We want a clamp bar that holds a hand plane's blade and comes off without tools, up to ten times a day. Positions run up the blade from its edge; heights are above its upper face.

The bar hooks under a screw at 60 mm that stays in place: 7.1 mm shank, 10 mm head, underside at 15.5 mm when clamped. Its nose presses on a crest at 11.4 mm, 6.6 mm high, across the 50 mm blade. At the other end a cam lever 6 mm wide turns on a 3 mm pin at 108.5 mm, height 12.75 mm, and swings open through 106°. Shut, it lifts that end, and nose and cam each carry 350 N. A leaf spring is fixed below by a 3 mm drive pin at 74 mm, at height 9 mm.

Sliding the blade under load must not drag the bar along. Damp hands, occasional drops. 20,000 a year.

The bar is bent at every closing and sometimes dropped, so it is ductile iron. It is sand cast with a flat underside that needs no core, then machined, polished and nickel plated.

A keyhole makes it tool-free: the 12 mm end drops over the screw's head, and the 7.6 mm end slides round the shank. There a seat 10.8 mm across and 1 mm deep takes the head, so a moving blade can shift the bar by only 0.6 mm up the blade, where the head meets the seat's corners beside the slot, and 0.2 mm down, where the shank meets the slot's end.

Bending peaks at the screw: 350 N x 48.5 mm is 17 Nm. The bar is 7.5 mm thick and about 40 mm wide there, less the keyhole and the seat, which gives about 60 MPa.

The nose is 49 mm wide, to press along nearly the whole blade, and is bevelled to a 1 mm edge that lets shavings pass. The tail narrows to 20 mm. Its 6.35 mm fork holds the cam and is undercut by 35° for the swing.

CAD program (OpenSCAD, mm):

```openscad
// Lever cap.

$fn = 96;
ARC_STEPS = 24;  // facets in each rounded corner of an outline
eps = 0.01;

DRAFT = 1.5;
WIDTH = 62;
IRON_W = 50;
HUMP_TOP = 6.6;
CAP_NOSE = 10.5;
CAP_HEEL = 14;
CAP_END = 116;
CAP_TOP = 16.5;
CAP_UNDER = 9;
CAP_SCREW_X = 60;
CAP_EDGE = 1;  // the nose is bevelled to this edge, which bears on the hump's crest
CAP_PLAN = [[CAP_NOSE, 24.5], [51.5, 24.5], [78, 10.2, 70], [CAP_END, 10.2, 6]];
CAP_SIDE = [
    [CAP_NOSE - 1, HUMP_TOP], [CAP_NOSE - 1, CAP_UNDER - 0.2], [28.5, CAP_TOP, 95],
    [CAP_END, CAP_TOP, 3], [CAP_END + 0.2, CAP_UNDER], [CAP_END - 1.5, 7.5, 2],
    [105, 7.5, 20], [96, CAP_UNDER, 20], [25, CAP_UNDER, 30], [CAP_HEEL, HUMP_TOP]
];  // flat underneath, since a hollow would reach past the flask's plane parting and need a core
KIDNEY_X = 48;
KIDNEY_Y = 2.2;
KIDNEY_D = 12;
KIDNEY_W = 7.6;
KIDNEY_FILLET = 8;
HEAD_SEAT_D = 10.8;
HEAD_SEAT_DEPTH = 1;  // the screw's head sinks into the clamped cap, so that the blade can't drag the cap along
FORK_X = 103.5;
FORK_W = 6.35;
FORK_SLOPE = 35;
CAM_X = 108.5;
CAM_Z = 12.75;
PIN_D = 3;
SPRING_PIN_X = 74;
SPRING_PIN_DEPTH = 5.5;


function both_sides(half) = concat(
    half,
    [for (i = [len(half) - 1 : -1 : 0]) [half[i][0], -half[i][1], half[i][2]]]
);

// Unit normal to the right of a direction.
function right_of(v) = [v[1], -v[0]] / norm(v);

// The points of one corner, between its neighbours a and b.
function corner(a, p, b, r, inset) =
    let (
        n1 = right_of(p - a),
        n2 = right_of(b - p),
        miter = (n1 + n2) / (1 + n1 * n2),
        start = atan2(n1[1], n1[0]),
        turn = atan2(n1[0] * n2[1] - n1[1] * n2[0], n1 * n2),
        bend = is_num(r) ? sign(turn) * r : 0
    )
    bend == 0
        ? [p + inset * miter]
        : [for (k = [0 : ARC_STEPS])
            let (t = start + turn * k / ARC_STEPS)
            p - bend * miter + (bend + inset) * [cos(t), sin(t)]];

// A clockwise polygon whose corners [x, y, radius] are rounded where they have a radius.
function outline(corners, inset = 0) =
    let (n = len(corners), points = [for (c = corners) [c[0], c[1]]])
    [for (i = [0 : n - 1])
        each corner(points[(i + n - 1) % n], points[i], points[(i + 1) % n], corners[i][2], inset)];

// A symmetric plan, drawn out both ways from its parting plane with draft.
module drafted(plan, parting, angle = DRAFT) {
    rings = [for (h = [-36, 0, 36])
        [for (p = outline(both_sides(plan), abs(h) * tan(angle))) [p[0], p[1], parting + h]]];
    n = len(rings[0]);
    polyhedron(
        points = [for (ring = rings) each ring],
        faces = concat(
            [[for (i = [n - 1 : -1 : 0]) i]],
            [for (k = [0, n], i = [0 : n - 1])
                let (j = (i + 1) % n)
                each [[k + i, k + j, k + n + j], [k + i, k + n + j, k + n + i]]],
            [[for (i = [0 : n - 1]) 2 * n + i]]
        ),
        convexity = 4
    );
}

module cap_casting() {
    intersection() {
        drafted(CAP_PLAN, CAP_UNDER);
        rotate([90, 0, 0])
            linear_extrude(height = WIDTH, center = true, convexity = 4)
                polygon(outline(CAP_SIDE));
    }
}

module kidney() {
    linear_extrude(height = CAP_TOP + eps, convexity = 4)
        // fillet between the round end and the slot
        offset(r = -KIDNEY_FILLET) offset(delta = KIDNEY_FILLET) {
            translate([KIDNEY_X, KIDNEY_Y]) circle(d = KIDNEY_D);
            translate([KIDNEY_X, -KIDNEY_W / 2]) square([CAP_SCREW_X - KIDNEY_X, KIDNEY_W]);
            translate([CAP_SCREW_X, 0]) circle(d = KIDNEY_W);
        }
}

module nose_bevel() {
    translate([CAP_NOSE, 0, HUMP_TOP + CAP_EDGE])
        rotate([0, -45, 0])
            translate([-WIDTH / 2, -WIDTH / 2, 0])
                cube(WIDTH);
}

module head_seat() {
    translate([CAP_SCREW_X, 0, CAP_TOP - HEAD_SEAT_DEPTH])
        cylinder(d = HEAD_SEAT_D, h = HEAD_SEAT_DEPTH + eps);
}

module fork() {  // undercut for the cam's swing
    rotate([90, 0, 0])
        linear_extrude(height = FORK_W, center = true)
            polygon([
                [FORK_X, CAP_TOP + eps],
                [FORK_X, CAP_TOP],
                [FORK_X - CAP_TOP * tan(FORK_SLOPE), 0],
                [CAP_END + 1, 0],
                [CAP_END + 1, CAP_TOP + eps]
            ]);
}

module cam_pin() {
    translate([CAM_X, 0, CAM_Z])
        rotate([90, 0, 0])
            cylinder(d = PIN_D, h = IRON_W, center = true);
}

module spring_pin() {
    translate([SPRING_PIN_X, 0, CAP_UNDER - eps])
        cylinder(d = PIN_D, h = SPRING_PIN_DEPTH + eps);
}

difference() {
    cap_casting();
    nose_bevel();
    kidney();
    head_seat();
    fork();
    cam_pin();
    spring_pin();
}
```
